This link joins a drone's arm tube to its folding hinge and carries the sleeve that locks the joint; 2,400 are needed a year. From the pivot, an M5 screw, it must swing 108° in a fork 20 mm high, between two 1.2 mm washers, with the fork's back wall 8 mm from the axis; the tube, 25 mm outside and 22 mm inside, begins at 52 mm, and 45 N of lift acts 326 mm out. The sleeve has a three-start trapezoidal thread, 30 mm diameter and 9 mm lead, which lies 26 to 41 mm from the pivot when locked and backs off 22.5 mm to free the hinge, and a 6.5 mm wire harness has to cross the joint into the tube without being pinched.

Thread and plug are turned from 6061-T6 bar, the flat tongue is milled, and the piece is hard-anodised because the sleeve runs on it at every fold.

The tongue is 17.6 mm high, which leaves room for the washers, and 15.9 mm wide, so it lies against the fork's back wall when open. The thread runs from 29 to 52 mm. Locked, 12 mm is engaged; backed off, 1.5 mm of full thread and the 2 mm end chamfer are still inside the sleeve.

The harness lies in an 8 mm round-bottomed channel on the inside of the fold, where bending slackens it, and enters the tube through the hollow middle.

A plug 33 mm long and 21.7 mm across is bonded into the tube with 0.3 mm for adhesive. It is bored to 18 mm for lightness. At its root the moment is 45 × 0.274 = 12.3 N m, and over 528 mm³ that is 23 MPa even without help from the tube.

CAD program (CadQuery, mm):

```python
"""Hinge tongue."""

from math import radians, tan
import cadquery as cq

PIN_D = 5
FRICTION_T = 1.2
FORK = 20
FORK_WALL = 8
TONGUE_W, TONGUE_H, TONGUE_R = 2 * FORK_WALL - 0.1, FORK - 2 * FRICTION_T, 1
THREAD_D, THREAD_LEAD, THREAD_PITCH, THREAD_ANGLE, THREAD_FROM, THREAD_TO = 30, 9, 3, 30, 29, 52
MALE_ROOT = 26.6
MALE_FLAT = 1.2
PLUG_D, PLUG_END, PLUG_BORE, PLUG_BORE_TO, TONGUE_BORE, TONGUE_BORE_TO = 21.7, 85, 18, 34, 10, 16
CHANNEL_W = 8
CHANNEL_R = 10
CHANNEL = [(-10, 7.6), (4, 7.6), (17, 0), (21, 0)]


def rods(spots, start, end, d, plane="XY"):
    """Cylinders square to a plane, between two heights above it."""
    return cq.Workplane(plane).workplane(offset=start).pushPoints(spots).circle(d / 2).extrude(end - start)


def turned(profile):
    """A solid of revolution about x from (x, diameter) corners."""
    return (
        cq.Workplane("XY")
        .polyline([(x, d / 2) for x, d in profile])
        .close()
        .revolve(360, (0, 0, 0), (1, 0, 0))
    )


O = [(0, 0)]


def thread_grooves(body, root_d, flat, crest_d, first, last):
    """Cuts the three right-hand grooves about x: one turn at each pitch, from first to last."""
    root, crest = root_d / 2, crest_d / 2
    mouth = flat / 2 + abs(crest - root) * tan(radians(THREAD_ANGLE / 2))
    helix = cq.Wire.makeHelix(THREAD_LEAD, THREAD_LEAD, root)
    turn = (
        cq.Workplane("XZ")
        .polyline([(root, -flat / 2), (crest, -mouth), (crest, mouth), (root, flat / 2)])
        .close()
        .sweep(helix, isFrenet=True)
        .rotate((0, 0, 0), (0, 1, 0), 90)
    )
    for k in range(int((last - first) / THREAD_PITCH) + 1):
        body = body.cut(turn.translate((first + k * THREAD_PITCH, 0, 0)))
    return body


TONGUE_PROFILE = [(THREAD_FROM, THREAD_D), (THREAD_TO - 2, THREAD_D), (THREAD_TO, THREAD_D - 4), (THREAD_TO, PLUG_D), (PLUG_END - 1, PLUG_D), (PLUG_END, PLUG_D - 2)]
MALE_START = THREAD_FROM - THREAD_LEAD - 1


def make_hinge_tongue():
    """Swings in the fork; carries the sleeve on its thread and the arm tube on its plug."""
    tongue = (
        cq.Workplane("XY", origin=(0, 0, -TONGUE_H / 2))
        .moveTo(THREAD_FROM, -TONGUE_W / 2)
        .lineTo(0, -TONGUE_W / 2)
        .threePointArc((-TONGUE_W / 2, 0), (0, TONGUE_W / 2))
        .lineTo(THREAD_FROM, TONGUE_W / 2)
        .close()
        .extrude(TONGUE_H)
    )
    body = (
        turned([(THREAD_FROM, 0), *TONGUE_PROFILE, (PLUG_END, 0)])
        .union(tongue)
        .edges("%LINE")
        .filter(lambda e: abs(e.Center().x - THREAD_FROM) < 1e-4)
        .fillet(TONGUE_R)
    )
    body = thread_grooves(body, MALE_ROOT, MALE_FLAT, THREAD_D + 0.4, MALE_START, THREAD_TO)

    # the harness lies in a round-bottomed channel on the inside of the fold
    channel_path = cq.Wire.makePolygon([cq.Vector(x, y, 0) for x, y in CHANNEL]).fillet(CHANNEL_R)
    channel = (
        cq.Workplane("YZ", origin=(CHANNEL[0][0], CHANNEL[0][1], 0))
        .moveTo(CHANNEL_R - 1, -CHANNEL_W / 2)
        .lineTo(0, -CHANNEL_W / 2)
        .threePointArc((-CHANNEL_W / 2, 0), (0, CHANNEL_W / 2))
        .lineTo(CHANNEL_R - 1, CHANNEL_W / 2)
        .close()
        .sweep(channel_path, transition="transformed")
    )
    return (
        body.cut(channel)
        .cut(rods([CHANNEL[-1]], -TONGUE_W, 0, CHANNEL_W, "XZ"))
        .cut(rods(O, TONGUE_BORE_TO, PLUG_END, TONGUE_BORE, "YZ"))
        .cut(rods(O, PLUG_BORE_TO, PLUG_END, PLUG_BORE, "YZ"))
        .cut(rods(O, -FORK / 2, FORK / 2, PIN_D + 0.1))
    )


result = make_hinge_tongue()
```
